- Cools a drone's main board from below and carries three downward sensors.
- Datum: the board's underside, z up, y forward. The board is 46.6 mm wide, from y −39.5 to 32.
- Board holes of 2 mm at (±20.4, −30) and (±20.4, 24); screws of 1.7 mm pass up through them into the frame.
- Processor: 14 × 14 mm, 1.1 mm high, at (0, −7), 5 W. Its pad works at 0.5 mm thickness.
- A second chip, 10 × 10 mm with its leads beyond, 1.6 mm high, at (−1, −22.4), must not be touched.
- Two cameras (7 × 7 mm base) at y −27 and 23 and a sensor (12 × 7.5 mm) at y 12.5 need flat seats at z −5.4.
- A blower sends air aft from y 35, between z −6.2 and −0.8.
- The belly's inner floor is at z −10.5.
- On each flank a soft port flap reaches in to x ±22.85, from y 7 to 22 and z −4 to −2.
- Air up to 40 °C; 20,000 a year.

Five watts must pass from a small chip into moving air, and the sensors need firm seats. One A380 die casting does both.

The processor and its squeezed pad set the plate's top at z −1.6, and four posts of that height hold the gap. The tall chip would touch there, so the plate is dished by 0.6 mm over a 13 mm square. It bulges below by as much and stays 1.2 mm thick.

At 46 mm wide, a plain plate would run 0.1 mm into the port flap on each side. So each edge has a notch beside its flap, 0.4 mm deep and from y 6.5 to 22.5, which leaves 0.3 mm. The plate keeps its width elsewhere, because the posts reach out to x ±22.7.

Six fins run fore and aft with the air. They are 65 mm long and 6.2 mm tall, 1.6 mm thick at the root, with 2.2° of draft. Their sides give 6 × 2 × 65 × 6.2 = 4,800 mm². At an assumed 30 W/m²K that means about 35 K above the air, to be tested. They end 1.5 mm above the belly's floor.

The middle is free of fins for three sensor seats, each 8.8 mm square at its root and cored from above to keep the walls even.

The model, in FreeCAD:

```python
"""Heat sink, drawn with the board's underside at z = 28."""

import math
import FreeCAD as App
import Part
from FreeCAD import Vector

BELLY_Z = 16.5
DECK_POSTS = [(20.4, -30), (20.4, 24)]  # the board's holes on the right side
MAIN_Z = 28
DOWN_LENSES, RANGER_Y = (-27, 23), 12.5
SIDES = (1, -1)


def tan(degrees):
    return math.tan(math.radians(degrees))


def outline(x0, x1, y0, y1, z, r=0):
    """A closed rectangular wire at z, its corners rounded by r."""
    if not r:
        return Part.makePolygon([Vector(x0, y0, z), Vector(x1, y0, z), Vector(x1, y1, z), Vector(x0, y1, z), Vector(x0, y0, z)])
    bends = []
    for x, y, start in ((x0 + r, y0 + r, 180), (x1 - r, y0 + r, 270), (x1 - r, y1 - r, 0), (x0 + r, y1 - r, 90)):
        angles = [math.radians(start + turn) for turn in (0, 45, 90)]
        bends.append([Vector(x + r * math.cos(a), y + r * math.sin(a), z) for a in angles])
    edges = []
    for bend, following in zip(bends, bends[1:] + bends[:1]):
        edges.append(Part.Arc(*bend).toShape())
        edges.append(Part.LineSegment(bend[2], following[0]).toShape())
    return Part.Wire(edges)


def block(x0, x1, y0, y1, z0, z1, r, draft):
    """A rectangle at z0, carried to z1; it narrows on the way by draft (degrees)."""
    inset = abs(z1 - z0) * tan(draft)
    start = outline(x0, x1, y0, y1, z0, r)
    end = outline(x0 + inset, x1 - inset, y0 + inset, y1 - inset, z1, r - inset if r else 0)
    return Part.makeLoft([start, end], True, True)


def peg(at, d, length, draft):
    """A boss, or the room of a hole: d across at its start, narrowing by draft."""
    return Part.makeCone(d / 2, d / 2 - length * tan(draft), length, Vector(*at))


def paired(*shapes):
    """Shapes of the right side, and their mirror images on the left."""
    return [*shapes, *(s.mirror(Vector(0, 0, 0), Vector(1, 0, 0)) for s in shapes)]


def twice(spots):
    """Places (x, y) of the right side, and those of the left."""
    return [(side * x, y) for x, y in spots for side in SIDES]


SINK_Z, SINK_Y, FIN_X, FIN_TIP = (25.2, 26.4), (-41, 31), (8, 11.4, 14.8), 19
FLAP_NOTCH = (22.5, 6.5, 22.5)  # in the plate's edge, clear of a soft port flap: x of its floor, and y from and to
CONTROLLER_AT, SINK_DISH = (-1, -22.4), (13, 0.6)  # the flight controller, an LQFP-64 10 x 10 x 1.6; width and depth of the plate's dish under it
CAMERA_CHIP = (7, 2.5, 5.6, 5.5)  # a vision camera: base, its height, barrel, whole height
SENSOR_Z = BELLY_Z + 0.6 + CAMERA_CHIP[3]


def make_heat_sink():
    half, deep, wall = SINK_DISH[0] / 2, SINK_DISH[1], SINK_Z[1] - SINK_Z[0]
    sink = block(-23, 23, *SINK_Y, SINK_Z[1], SINK_Z[0], 2.5, 2)
    sink = sink.cut(paired(block(FLAP_NOTCH[0], 24, *FLAP_NOTCH[1:], SINK_Z[0] - 1, SINK_Z[1] + 1, 0.3, 2)))

    dish_wall = block(-FIN_X[0], FIN_X[0], -half - wall, half + wall, SINK_Z[0], SINK_Z[0] - deep, 0, 15)
    sink = sink.fuse(dish_wall.translated(Vector(0, CONTROLLER_AT[1], 0))).removeSplitter()
    dish = block(-half, half, -half, half, SINK_Z[1], SINK_Z[1] - deep, 1, 15)
    sink = sink.cut(dish.translated(Vector(*CONTROLLER_AT, 0)))

    fins = paired(*(block(x - 0.8, x + 0.8, -35, SINK_Y[1] - 1, SINK_Z[0], FIN_TIP, 0.7, 2.2) for x in FIN_X))
    sink = sink.fuse(fins).removeSplitter()
    sensor_seats = [block(-4.4, 4.4, y - 4.4, y + 4.4, SINK_Z[0], SENSOR_Z, 1, 4) for y in (*DOWN_LENSES, RANGER_Y)]
    sink = sink.fuse(sensor_seats).removeSplitter()
    posts = [peg((x, y, SINK_Z[1]), 4.6, MAIN_Z - SINK_Z[1], 3) for x, y in twice(DECK_POSTS)]
    sink = sink.fuse(posts).removeSplitter()

    holes = [peg((x, y, SINK_Z[0]), 2.7, 3, 2) for x, y in twice(DECK_POSTS)]
    pockets = [block(-2.8, 2.8, y - 2.8, y + 2.8, SINK_Z[1], SENSOR_Z + 1.4, 1, 5) for y in (*DOWN_LENSES, RANGER_Y)]
    return sink.cut(holes + pockets).removeSplitter()


result = make_heat_sink()
Part.show(result)
```
